The body carries everything on a six-wheel sewer crawler and keeps 1 bar of gas in; 150 are needed a year. Measure from the centre plane and the middle axle. Each side has three axles 95 mm apart, in 21 x 5 mm bearings starting 12.5 mm out, and 8 mm idler pins midway; their gears, 50 mm across, lie 18.5 to 24 mm out. Covers 3.5 mm thick must fit inside the 80 mm wheels, which start 29 mm out. Two 22 mm motors lie in line on the axle level, 142 mm over their faces, under boards 26 mm wide. A stepped camera spigot (34, 32 and 30 mm, 20 long) enters 8 mm above the axles, its shoulder 141 mm ahead. At the tail sit an M20 x 1.5 tether socket, 4 mm below axle level, and a 16 mm camera barrel, 23 mm above. Grip, with a margin, needs at least 2.5 kg here.

The weight settles the material. About 0.38 litre of metal remains after all cuts: 3.2 kg in brass, 1.0 kg in aluminium. Brass also mills freely, and nickel plating protects it from sewage.

The block is 49 mm wide, 66 high and 271 long. A channel 23 mm wide leaves 0.5 mm beside each motor; above it the bay widens to 28 mm for the boards. Gear pockets 7 mm deep follow the five gears with 0.6 mm round the tips, which leaves 3.5 mm of wall to the bay. Bearing seats and pin holes are cut from the same side as their pocket, so one set-up fixes the gear centres.

The nose is 25.5 mm thick to take the stepped socket. Both lower ends are cut back at a slant; at the front, the tyres then meet anything lower than about 20 mm before the body does.

The part in build123d (millimetres):

```python
"""Body."""

import math
from functools import cache
from build123d import *

AXIS_Z = 48  # the camera head's rotate axis above the floor
WHEEL_D = 80
AXLE_Z = WHEEL_D / 2
AXLE_PITCH = 95  # three axles a side
MID_Y = 293  # from the head's swing axis back to the middle axle, where y = 0 here; BODY_FRONT, the spigot's places and LOCK_Z also count from the swing axis
PITCH = {1.6: 0.35, 2: 0.4, 2.5: 0.45, 3: 0.5, 4: 0.7, 5: 0.8, 6: 1}
CORD, GROOVE_W, GROOVE_H = 1.5, 2, 1.15  # every O-ring has this cord and groove
LEAD = 0.4  # lead-in chamfer
DOWEL_PRESS = 0.01  # holes that grip an m6 dowel are reamed this much under size
SLIDING_6801 = 21  # H7, where the inner ring is the pressed one
SEAL_LEAD = math.tan(math.radians(30))  # slope of every cone that a seal is pushed over
INSERT_RIB = (5, 1, 1.8)  # a round rib keys each contact insert in its shell: diameter, height, length
BODY_FRONT = 152
SPIGOT_COLLAR_D, SPIGOT_COLLAR_END = 34, 159  # the lock screws enter on this diameter, which the free O-rings don't touch
SPIGOT_STEPS, STEP_GAP = [(32, 162.4, 164.4), (30, 167.8, 170)], 0.2  # diameter, O-ring and end
AIR_ROOM_D, AIR_ROOM_DEEP = 19.6, 3  # a ring round the contact insert takes the air that the spigot's O-rings push in: its inside diameter, and its depth in the socket's floor
LOCK_Z = 156
CLOCK_PIN = (0, 21)
INSERT_D, INSERT_TAIL = 16, 13  # both inserts are gas-tight: head and body each keep their own charge
BODY_HALF, BODY_BOTTOM, BODY_TOP = 24.5, -31, 35
BODY_NOSE, BODY_TAIL = BODY_FRONT - MID_Y, 130
KEEL, NOSE_LOW, TAIL_LOW = 116, -11, -20.5
FLANK = [(BODY_NOSE, BODY_TOP), (BODY_NOSE, NOSE_LOW), (-KEEL, BODY_BOTTOM), (KEEL, BODY_BOTTOM), (BODY_TAIL, TAIL_LOW), (BODY_TAIL, BODY_TOP)]
SOCKET_Z = AXIS_Z - AXLE_Z
CHANNEL, CHANNEL_Z = (23, 231, 7.5), -17  # for the motors
BAY, BAY_Z = (28, 231, 7.5), 16.8  # for the boards
SOCKET_DEEP, INSERT_SHOULDER = 20.3, 24
TETHER_Z = -4
TETHER_SEAL = 23
REAR_CAMERA_Z = 23
REAR_CAMERA_D = 16
REAR_SEAL_DEEP = 10
REAR_SCREW_DEEP = 4
LID_SCREWS = [(x, 57 * k) for k in range(-2, 3) for x in (-19.5, 19.5)]
BRACKET_SCREWS = [(-10, BODY_NOSE + 9), (10, BODY_NOSE + 9)]
AXLES = (-AXLE_PITCH, 0, AXLE_PITCH)
IDLERS = (-AXLE_PITCH / 2, AXLE_PITCH / 2)
GEAR_ROOM_Z = 17.5
SEAL_LINE_R, SEAL_LINE_FILLET, GEAR_ROOM_IN = 27.8, 6, 2.2  # the cover's O-ring, and the gear pocket inside it
INNER_BEARING_Z = 12.5
END_FLOAT = 0.2
COVER_SCREWS = [((k + 0.5) * AXLE_PITCH / 2, y) for k in range(-2, 2) for y in (-24, 24)] + [(s * (AXLE_PITCH + 23), y) for s in (-1, 1) for y in (-23, 23)]
BEARING_SEAT = [(SLIDING_6801 + 2 * LEAD, GEAR_ROOM_Z), (SLIDING_6801, GEAR_ROOM_Z - LEAD), (SLIDING_6801, INNER_BEARING_Z), (18.2, INNER_BEARING_Z), (18.2, 9)]
IDLER_PIN_Z = 12.5
BUSH_L, BUSH_ROOM_D = 8, 13
BUSH_ROOM_Z = BODY_HALF - BUSH_L - END_FLOAT
MOUNT_SCREW = (90.5, -4.3)
MOUNT_PIN_X = 60
MOUNT_PIN_DEEP = 6.5


def seal_cone(wide, narrow, z):
    """Corners of the cone that leads an O-ring into a bore, toward -z."""
    return [(wide, z), (narrow, z - (wide - narrow) / 2 / SEAL_LEAD)]


SPIGOT_RISERS = [(SPIGOT_COLLAR_D, SPIGOT_COLLAR_END), SPIGOT_STEPS[0][::2]]  # from what diameter each step starts, and where
SOCKET_CONES = [(wide, d, BODY_FRONT - start - STEP_GAP) for (wide, start), (d, _, _) in zip(SPIGOT_RISERS, SPIGOT_STEPS)]
CAMERA_SOCKET = [(SPIGOT_COLLAR_D + 2 * LEAD, 0), (SPIGOT_COLLAR_D, -LEAD), *(p for cone in SOCKET_CONES for p in seal_cone(*cone)), (SPIGOT_STEPS[-1][0], -SOCKET_DEEP),
                 (INSERT_D, -SOCKET_DEEP), (INSERT_D, -INSERT_SHOULDER), (INSERT_TAIL, -INSERT_SHOULDER), (INSERT_TAIL, -28)]  # 34, 32 and 30 H8
REAR_GROOVE_D, REAR_GROOVE_Z = REAR_CAMERA_D + 2 * GROOVE_H, -REAR_SEAL_DEEP - GROOVE_W / 2


def corners(points):
    """A turned section as (radius, z) corners, its chamfers cut."""
    plain, out = [Vector(p[0] / 2, p[1]) for p in points], []
    for i, p in enumerate(points):
        around = (plain[i - 1], plain[(i + 1) % len(plain)]) if len(p) > 2 else ()
        out += [plain[i] + (q - plain[i]).normalized() * p[2] for q in around] or [plain[i]]
    return [(round(v.X, 4), round(v.Y, 4)) for v in out]


def half_section(points):
    with BuildSketch(Plane.XZ) as section:
        with BuildLine():
            Polyline(*corners(points), close=True)
        make_face()
    return section.sketch


def turned(points):
    with BuildPart() as solid:
        revolve(half_section(points), axis=Axis.Z)
    return solid.part


def stepped(points):
    """The room of a stepped bore."""
    return turned([(0, points[0][1]), *points, (0, points[-1][1])])


def plain_hole(d, depth):
    return stepped([(d, 0), (d, -depth)])


def drill_depth(d, depth, pitch=None):
    """Full-diameter depth of the tap drill under a thread of that depth."""
    return depth + 1.5 * (pitch or PITCH[d]) + 0.1


def tapped_hole(d, depth):
    core, full = d - PITCH[d], drill_depth(d, depth)
    return turned([(0, 0), (d, 0), (d, -depth), (core, -depth), (core, -full), (0, -full - core / 2 / math.tan(math.radians(70)))])


def facing(origin, z_dir, x_dir=None):
    return Plane(origin=origin, x_dir=x_dir or ((0, 1, 0) if z_dir[0] else (1, 0, 0)), z_dir=z_dir).location


def level(points, z, down=False):
    """Hole places on a plane at z, entered from above or from below."""
    return [facing((x, y, z), (0, 0, -1 if down else 1)) for x, y in points]


def slab(size, z, grow=0, at=(0, 0)):
    """Rectangle with round corners (width, height, radius), offset by grow."""
    with BuildSketch(Plane.XY.offset(z)) as outline:
        with Locations(at):
            RectangleRounded(size[0] + 2 * grow, size[1] + 2 * grow, size[2] + grow)
    return outline.sketch


def gear_train_outline(z, grow=0):
    """A line that hugs the five gears of a side."""
    with BuildSketch(Plane.XY.offset(z)) as outline:
        with Locations(*[(x, 0) for x in AXLES + IDLERS]):
            Circle(SEAL_LINE_R + grow)
        fillet([v for v in outline.vertices() if 5 < abs(v.Y) < SEAL_LINE_R / 1.5], SEAL_LINE_FILLET - grow)
    return outline.sketch


def rib_centre(insert_d):
    return insert_d / 2 + INSERT_RIB[1] - INSERT_RIB[0] / 2


def insert_rib(insert_d, z, toward, play=0):
    """The rib on the +x side of an insert, or its notch; it runs from z toward +z (1) or -z (-1)."""
    with BuildPart() as rib:
        with BuildSketch(Plane.XY.offset(z)):
            with Locations((rib_centre(insert_d), 0)):
                Circle((INSERT_RIB[0] - play) / 2)
        extrude(amount=toward * (INSERT_RIB[2] - 5 * play))
    return rib.part


UP = (0, 0, 1)
STAND = Align.CENTER, Align.CENTER, Align.MIN
BODY_SIDES = [facing((0, 0, 0), (s, 0, 0), (0, s, 0)) for s in (-1, 1)]  # left and right, each the other turned half round


def ring_groove(bore, z):
    """Face groove under z for a round O-ring."""
    inner = bore + CORD - GROOVE_W
    return turned([(inner, z), (inner + 2 * GROOVE_W, z), (inner + 2 * GROOVE_W, z - GROOVE_H), (inner, z - GROOVE_H)])


BODY_NOSE_FACE = facing((0, BODY_NOSE, SOCKET_Z), (0, -1, 0), (1, 0, 0))
BODY_TAIL_FACE = facing((0, BODY_TAIL, 0), (0, 1, 0), (-1, 0, 0))
LOCK_SCREWS = [facing((0, LOCK_Z - MID_Y, SOCKET_Z), (s, 0, 0)) for s in (-1, 1)]
MOUNT_SCREW_AT = facing((MOUNT_SCREW[0], CHANNEL_Z, MOUNT_SCREW[1]), (0, 1, 0))
MOUNT_PIN_AT = facing((MOUNT_PIN_X, CHANNEL_Z, 0), (0, 1, 0))
TAIL_HOLE = BODY_TAIL - CHANNEL[1] / 2 + 5
REAR_SCREW = (0, BODY_TAIL - REAR_SCREW_DEEP)


@cache
def disc(d, thickness, bore=0):
    return turned([(bore, 0), (d, 0), (d, thickness), (bore, thickness)])


with BuildPart() as body:
    with BuildSketch(Plane.YZ):
        Polygon(*FLANK, align=None)
    extrude(amount=BODY_HALF, both=True)
    extrude(slab(CHANNEL, CHANNEL_Z), amount=BODY_TOP - CHANNEL_Z, dir=UP, mode=Mode.SUBTRACT)
    extrude(slab(BAY, BAY_Z), amount=BODY_TOP - BAY_Z, dir=UP, mode=Mode.SUBTRACT)
    for side in BODY_SIDES:
        extrude(side * gear_train_outline(GEAR_ROOM_Z, -GEAR_ROOM_IN), amount=BODY_HALF - GEAR_ROOM_Z, dir=Plane(side).z_dir, mode=Mode.SUBTRACT)
    with Locations(*BODY_SIDES):
        with Locations(*[(x, 0) for x in AXLES]):
            add(stepped(BEARING_SEAT), mode=Mode.SUBTRACT)
        with Locations(*[(x, 0) for x in IDLERS]):
            add(stepped([(BUSH_ROOM_D, GEAR_ROOM_Z), (BUSH_ROOM_D, BUSH_ROOM_Z), (8, BUSH_ROOM_Z), (8, IDLER_PIN_Z)]), mode=Mode.SUBTRACT)
        with Locations(MOUNT_SCREW_AT):
            add(tapped_hole(6, 7.9), mode=Mode.SUBTRACT)
        with Locations(MOUNT_PIN_AT):
            add(plain_hole(5 - DOWEL_PRESS, MOUNT_PIN_DEEP), mode=Mode.SUBTRACT)
        with Locations(*level(COVER_SCREWS, BODY_HALF)):
            add(tapped_hole(3, 5.5), mode=Mode.SUBTRACT)
    with Locations(BODY_NOSE_FACE):
        add(stepped(CAMERA_SOCKET), mode=Mode.SUBTRACT)
        add(insert_rib(INSERT_D, -SOCKET_DEEP, -1), mode=Mode.SUBTRACT)
        with Locations((0, 0, -SOCKET_DEEP - AIR_ROOM_DEEP)):
            add(disc(SPIGOT_STEPS[-1][0], AIR_ROOM_DEEP, AIR_ROOM_D), mode=Mode.SUBTRACT)
        with Locations(CLOCK_PIN):
            add(plain_hole(3.1, 6), mode=Mode.SUBTRACT)
    with Locations(*LOCK_SCREWS):
        Cylinder(2.5, BODY_HALF, align=STAND, mode=Mode.SUBTRACT)
    with Locations(BODY_TAIL_FACE):
        with Locations((0, TETHER_Z)):
            add(plain_hole(20, TAIL_HOLE), mode=Mode.SUBTRACT)
            add(ring_groove(TETHER_SEAL, 0), mode=Mode.SUBTRACT)
        with Locations((0, REAR_CAMERA_Z)):
            add(stepped([(REAR_CAMERA_D + 2 * LEAD, 0), (REAR_CAMERA_D, -LEAD), (REAR_CAMERA_D, -TAIL_HOLE)]), mode=Mode.SUBTRACT)
            with Locations((0, 0, REAR_GROOVE_Z)):
                Cylinder(REAR_GROOVE_D / 2, GROOVE_W, align=STAND, mode=Mode.SUBTRACT)
    with Locations((*REAR_SCREW, BODY_TOP)):
        add(plain_hole(4, BODY_TOP - REAR_CAMERA_Z), mode=Mode.SUBTRACT)
    with Locations(*level(LID_SCREWS, BODY_TOP)):
        add(tapped_hole(3, 5.5), mode=Mode.SUBTRACT)
    with Locations(*level(BRACKET_SCREWS, BODY_TOP)):
        add(tapped_hole(4, 8.2), mode=Mode.SUBTRACT)

result = body.part
```
